Toy robot, two driven wheels, smooth floors and carpet: each wheel needs a tread that grips and stays on. Widths count from the wheel's inner face.
- The axle runs 27 mm above the floor.
- The rim is 48.6 mm across and ends at 6.4 mm, where a hub cover 51.8 mm across closes it.
- From 0 to 1 mm the rim has a flange 50.4 mm across.
- Six keys, 2 mm wide and 0.7 mm high, stand on the rim from 1 to 6.4 mm.
- Drive torque is at most 0.08 N m, when a child pushes the toy. A hand on the toy's head loads a wheel with 38 N.
- It is fitted by hand, and 400,000 are needed a year.

Grip and a stretch fit both call for an elastomer. TPE is injection-moulded quickly and needs no curing.

The outside is moulded at twice the axle's height, 54 mm across, and the width fills the rim's 6.4 mm. The bore is moulded at 47.1 mm, 3% under the rim, so the tyre holds itself on. Stretched over the rim, it grows to about 55.3 mm across and lifts the axle by 0.65 mm, so the axle's 27 mm is missed. The outside must be moulded at 52.7 mm. The rebate and the keyways grow with the stretch too, so their floors must be moulded 0.7 mm nearer the axle, the rebate's at 49.2 mm across; that still leaves 1.1 mm of rubber over the flange. Friction alone needn't carry the torque: six keyways, 2.1 mm wide, take the rim's keys, and 0.08 N m at 24.7 mm is only 3.2 N shared among them.

A rebate 1 mm wide fits over the flange, which with the hub cover keeps the tyre from walking sideways. Here the rubber is thinnest, 1.1 mm under a tread groove.

The tread has 70 ribs, 0.6 mm high. They run straight across, so the tyre leaves its cavity without slides.

The part in CadQuery (millimetres):

```python
"""Tyre."""

import math
import cadquery as cq

DRAFT = 0.6  # degrees, on the keyways, along the mould's pull
AXLE_Z = 27
TYRE_W = 6.4
TYRE_RIBS = 70
RIB_DEPTH = 0.6
RIM_R = 24.3
RIM_FLANGE = 25.2
RIM_KEYS = 6
TYRE_STRETCH = 0.03


def polar(r, degrees):
    return r * math.cos(math.radians(degrees)), r * math.sin(math.radians(degrees))


def ribbed(radius, count, depth):
    """A tread's outline, with count ribs across it."""
    step = 360 / count
    return [
        polar(r, (k + share) * step)
        for k in range(count)
        for r, share in ((radius, -0.28), (radius, 0.28), (radius - depth, 0.36), (radius - depth, 0.64))
    ]


bore = RIM_R * (1 - TYRE_STRETCH)

tyre = cq.Workplane("XY").polyline(ribbed(AXLE_Z, TYRE_RIBS, RIB_DEPTH)).close().extrude(TYRE_W)

# bore, and the rebate for the rim's flange
hollow = (
    cq.Workplane("XZ")
    .polyline([
        (0, 0),
        (RIM_FLANGE + 0.1, 0),
        (RIM_FLANGE + 0.05, 1),
        (bore + 0.05, 1),
        (bore - 0.05, TYRE_W),
        (0, TYRE_W),
    ])
    .close()
    .revolve(360, (0, 0, 0), (0, 1, 0))
)

key_in, key_out = bore - 1, RIM_R + 0.75
keyways = (
    cq.Workplane("XY", origin=(0, 0, 1))
    .polarArray((key_in + key_out) / 2, 0, 360, RIM_KEYS)
    .rect(key_out - key_in, 2 * 1.05)
    .extrude(TYRE_W - 1, taper=DRAFT)
)

result = tyre.cut(hollow).cut(keyways)
```
